On the forearm of a car-styled toy robot sits a shield that should read as a car door. It hides the arm from the side.

Datum: the elbow axis, and the plane on which the forearm is split.
1. It stands on a flat pad of the forearm, 9.7 mm outward of that plane, 7.8 wide, from 8.4 to 36.4 below the elbow.
2. The pad has two sockets, 4.1 across and 0.8 deep, at 13 and 28 below. 2 mm tapping screws come out through them from inside the forearm and end 14.6 outward.
3. No screw may show from outside.
4. The toy's width limit of 121 mm leaves 17.2 mm outward of the plane, which lies 43.3 from the toy's middle.
5. It takes knocks, drops and a child's 10 N push.
6. 100,000 a year.

A car door is a thin, bowed panel with a rim, and that is also a stiff shape to mould. The shield is an ABS shell of 1.3 mm, about 60 mm long and 24 wide. Its face bows with a radius of 230 mm and ends 17.2 mm outward of the plane, just on the limit. A door handle that stands only 0.5 mm high on it would end at 17.7, which is 0.5 mm too far. The handle is therefore a recess up to 0.4 mm deep, which leaves at least 0.9 mm of wall under it.

Two posts inside the shell stand on the pad. Their 4 mm spigots enter the sockets and take sideways pushes, while the screws from inside the forearm pull the shield down. The screw holes end inside the posts, so nothing shows outside. A 1 mm rib crosses each post over the pad's full width and keeps the shield from rocking on two narrow points.

The sides lean by 2°, and the part leaves the mould straight off its rim. The handle's recess opens outward along the same line, and its sides lean by 8°. The front of the rim is cut back at the top.

The part in CadQuery (millimetres):

```python
"""Right shield."""

from math import atan2, cos, degrees, radians, sin, tan
import cadquery as cq

WALL, PLAY, LEAD_IN = 1.3, 0.2, 0.3
SKIN = 0
SHUT_OFF = 3  # the lean of an opening's edges, along which the halves of its mould shut on each other
PILOT = 1.6
BOSS = 4.4
SPIGOT = 0.8
ARM_X = 43.3
SHIELD_X = 53
SHIELD_RIM, PAD_HALF = SHIELD_X - ARM_X, 3.9
SHIELD_SCREWS = [(0, -13), (0, -28)]


def oblong(u0, u1, v0, v1, r=0):
    return [(u0, v0, r), (u1, v0, r), (u1, v1, r), (u0, v1, r)]


def polar(r, angle, about=(0, 0)):
    return about[0] + r * cos(radians(angle)), about[1] + r * sin(radians(angle))


def bearing(a, b):
    return degrees(atan2(b[1] - a[1], b[0] - a[0]))


def outline(points, x, grow=0):
    """A closed wire at x through anticlockwise points (y, z, corner radius), grown outward."""
    corners = []
    for before, here, after in zip(points[-1:] + points[:-1], points, points[1:] + points[:1]):
        way = bearing(before, here)
        turn = (bearing(here, after) - way) % 360
        tip = polar(grow / cos(radians(turn / 2)), way - 90 + turn / 2, here)
        r = max(here[2] + grow, 0.1) if here[2] else 0
        run = r * tan(radians(turn / 2))
        corners.append((polar(-run, way, tip), polar(run, way + turn, tip), r))
    wire = cq.Workplane("YZ", origin=(x, 0, 0)).moveTo(*corners[-1][1])
    for start, end, r in corners:
        wire = wire.lineTo(*start)
        if r:
            wire = wire.tangentArcPoint(end, relative=False)
    return wire.close().val()


def prism(points, a, b, draft, grow=0):
    """An outline drawn out along x from a to b, leaning in by draft."""
    ends = [outline(points, a, grow), outline(points, b, grow - (b - a) * tan(radians(draft)))]
    return cq.Workplane(obj=cq.Solid.makeLoft(ends, True))


SHIELD = [(3, 7, 3), (-7, 6, 2), (-12.6, -6, 6), (-12, -44, 4), (-4, -53, 1.5), (9.4, -52.6, 1.5), (11, -20, 20)]


def shield_body(depth):
    """The shield's outer shape, or what lies depth under its skin."""
    x, crown, bevel = SHIELD_RIM, 230, 50
    door = prism(SHIELD, x - 0.5 * bool(depth), x + 9, 2, -depth)
    bowed = (
        cq.Workplane(cq.Plane((x + 7.5 - crown, 0, -21), (-1, 0, 0), (0, -1, 0)))
        .circle(crown - depth)
        .extrude(20, both=True)
    )
    # the bevelled sides pass through the outline at x + 5.2
    bevelled = (
        cq.Workplane("YZ", origin=(x - 1 - depth / sin(radians(bevel)), 0, 0))
        .polyline([p[:2] for p in SHIELD])
        .close()
        .offset2D(6.2 * tan(radians(bevel)), "intersection")
        .extrude(10.5, taper=bevel)
    )
    return door.intersect(bowed).intersect(bevelled)


def shield_notch():
    x, top, front, back = SHIELD_RIM, 9, -15, -1
    lean = tan(radians(SHUT_OFF))
    plan = (
        cq.Workplane("XY", origin=(0, 0, -10))
        .polyline([(x - 1, front), (x + 4.4, front), (x + 4.4, back - 4.4 * lean), (x - 1, back + lean)])
        .close()
        .extrude(20)
    )
    return (
        cq.Workplane("XZ")
        .polyline([(x - 1, -9.2), (x + 4.4, -6.6), (x + 4.4, top), (x - 1, top)])
        .close()
        .extrude(-front)
        .intersect(plan)
    )


x = SHIELD_RIM

# posts that start at the rim and run into the wall
bosses = (
    cq.Workplane("YZ", origin=(x, 0, 0))
    .pushPoints(SHIELD_SCREWS)
    .circle(BOSS / 2)
    .extrude(9, taper=-0.5)
)
cavity = shield_body(WALL).cut(bosses)
for _, z in SHIELD_SCREWS:
    cavity = cavity.cut(prism(oblong(-PAD_HALF, PAD_HALF, z - 0.5, z + 0.5), x, x + 9, -0.55))

spigots = (
    cq.Workplane("YZ", origin=(x - SPIGOT, 0, 0))
    .pushPoints(SHIELD_SCREWS)
    .circle(BOSS / 2 - PLAY)
    .extrude(SPIGOT + 0.5)
    .faces("<X")
    .chamfer(LEAD_IN)
)
pilots = (
    cq.Workplane("YZ", origin=(x - 1, 0, 0))
    .pushPoints(SHIELD_SCREWS)
    .circle((PILOT + 0.06) / 2)
    .extrude(6.8, taper=0.55)
)

part = (
    shield_body(SKIN)
    .cut(cavity)
    .union(spigots)
    .cut(pilots)
    .cut(prism(oblong(-7, -5, -27, -17, 0.9), x + 7.1, x + 8, -8))  # door handle, sunk since the face lies on the width limit
    .cut(shield_notch())
)

result = part.mirror("YZ")
```
